- Amber lens of a corner lamp on a floor robot; it fills a window in a plastic shell and carries the lamp's circuit board.
- Datum: the upright axis of the shell's rounded corner, and the floor. Out is 40° to the right of straight ahead for someone who looks out from inside the robot; from in front this is the left lens. u runs across that, positive toward the flank.
- The shell is 3 mm thick, with an outer radius of 120 mm at 170 mm height, leaning in by 1.5°.
- Window corners (u, height): (−35, 180), (−8, 178), (41, 186), (41, 214), (−35, 198), rounded by 3.5 mm.
- Board: 64 x 18 mm, centred at u 3, height 192, its lit face 100 mm out. Two 2.9 mm tapping screws, 56 mm apart.
- It must sit flush outside and can be fitted only from inside.
- 300 a year.

The lens has to follow a curved, leaning shell, and 300 a year don't carry a mould. I print it solid in clear amber PETG, with the outer face up so that no support scars it.

The face fills the window with a gap of 0.5 mm all round and takes its outside from the shell's own surface, so it sits flush. Behind the shell a rim reaches 4 mm past the window's edge. It is 2.4 mm thick, starts 0.1 mm behind the shell to leave room for adhesive, and stops the lens from being pushed out.

The board needs no bracket. Two 7 mm bosses grow from the lens's back to the board's face, with 2.3 mm bores in which the tapping screws cut their own thread. They hold the board about 14 mm behind the lens at its middle, which lets the light spread before it reaches the face.

The model, in CadQuery:

```python
"""Left lens, as seen from in front of the robot.

The origin is on the floor in the robot's mid-plane; ahead is -y, and up is +z.
The corner's upright axis stands at x = -101.2, y = -74.2.
"""

import math
import cadquery as cq

HALF = 225
NOSE_LENGTH = 200
CROWN_R, CORNER_R, FLANK_R = 1000, 120, 800
WALL, DRAFT = 3, 1.5
BROW_LOW = 170
CORNER_WAY = 40  # the lamp faces so many degrees to the side
LAMP = [(-35, 180), (-8, 178), (41, 186), (41, 214), (-35, 198)]
WINDOW_R, SEAM, BACKING = 3.5, 0.5, 4
LAMP_BOARD_AT = (3, 192, 100)
LAMP_BOARD_HOLES = 56
CORNER_X = 101.2
CORNER_Y = CROWN_R - NOSE_LENGTH - math.sqrt((CROWN_R - CORNER_R) ** 2 - CORNER_X ** 2)

# The plane across the corner: its x runs toward the program's +x side, y up, z out of the shell.
a = math.radians(CORNER_WAY)
CORNER = cq.Plane(
    origin=(-CORNER_X, CORNER_Y, 0),
    xDir=(math.cos(a), -math.sin(a), 0),
    normal=(-math.sin(a), -math.cos(a), 0),
)

# The centre of the corner's arc, which touches both the crowned front and the flank.
crown_way, flank_way = CROWN_R - CORNER_R, FLANK_R - CORNER_R
apart = math.hypot(FLANK_R - HALF, CROWN_R - NOSE_LENGTH)
swing = math.acos((crown_way ** 2 + apart ** 2 - flank_way ** 2) / (2 * crown_way * apart)) - math.atan2(
    FLANK_R - HALF, CROWN_R - NOSE_LENGTH
)
ARC_CENTRE = (-crown_way * math.sin(swing), CROWN_R - NOSE_LENGTH - crown_way * math.cos(swing))


def brow_body(inset):
    """The shell's drafted corner, a cone that has its full radius at the height BROW_LOW."""
    return (
        cq.Workplane("XY", origin=(*ARC_CENTRE, BROW_LOW))
        .circle(CORNER_R - inset)
        .extrude(60, taper=DRAFT)
    )


def window(points, grow):
    return (
        cq.Workplane(CORNER)
        .workplane(offset=80)
        .polyline([(-u, z) for u, z in reversed(points)])
        .close()
        .offset2D(grow, "intersection")
        .extrude(60)
        .edges(cq.selectors.ParallelDirSelector(CORNER.zDir))
        .fillet(WINDOW_R + grow)
    )


def filler(points):
    """Fills a corner window flush, with a rim that is bonded behind the shell."""
    rim = window(points, BACKING).intersect(brow_body(WALL + 0.1))
    face = window(points, -SEAM).intersect(brow_body(0))
    return face.union(rim).cut(brow_body(WALL + 2.5))


u, z, out = LAMP_BOARD_AT
LAMP_SCREW_SPOTS = [(-u - LAMP_BOARD_HOLES / 2, z), (-u + LAMP_BOARD_HOLES / 2, z)]

board_face = cq.Workplane(CORNER).workplane(offset=out)
screw_holes = board_face.pushPoints(LAMP_SCREW_SPOTS).circle(1.15).extrude(10)
bosses = (
    cq.Workplane(CORNER)
    .workplane(offset=out)
    .pushPoints(LAMP_SCREW_SPOTS)
    .circle(3.5)
    .extrude(20)
    .cut(screw_holes)
    .intersect(brow_body(WALL))
)

result = filler(LAMP).union(bosses)
```
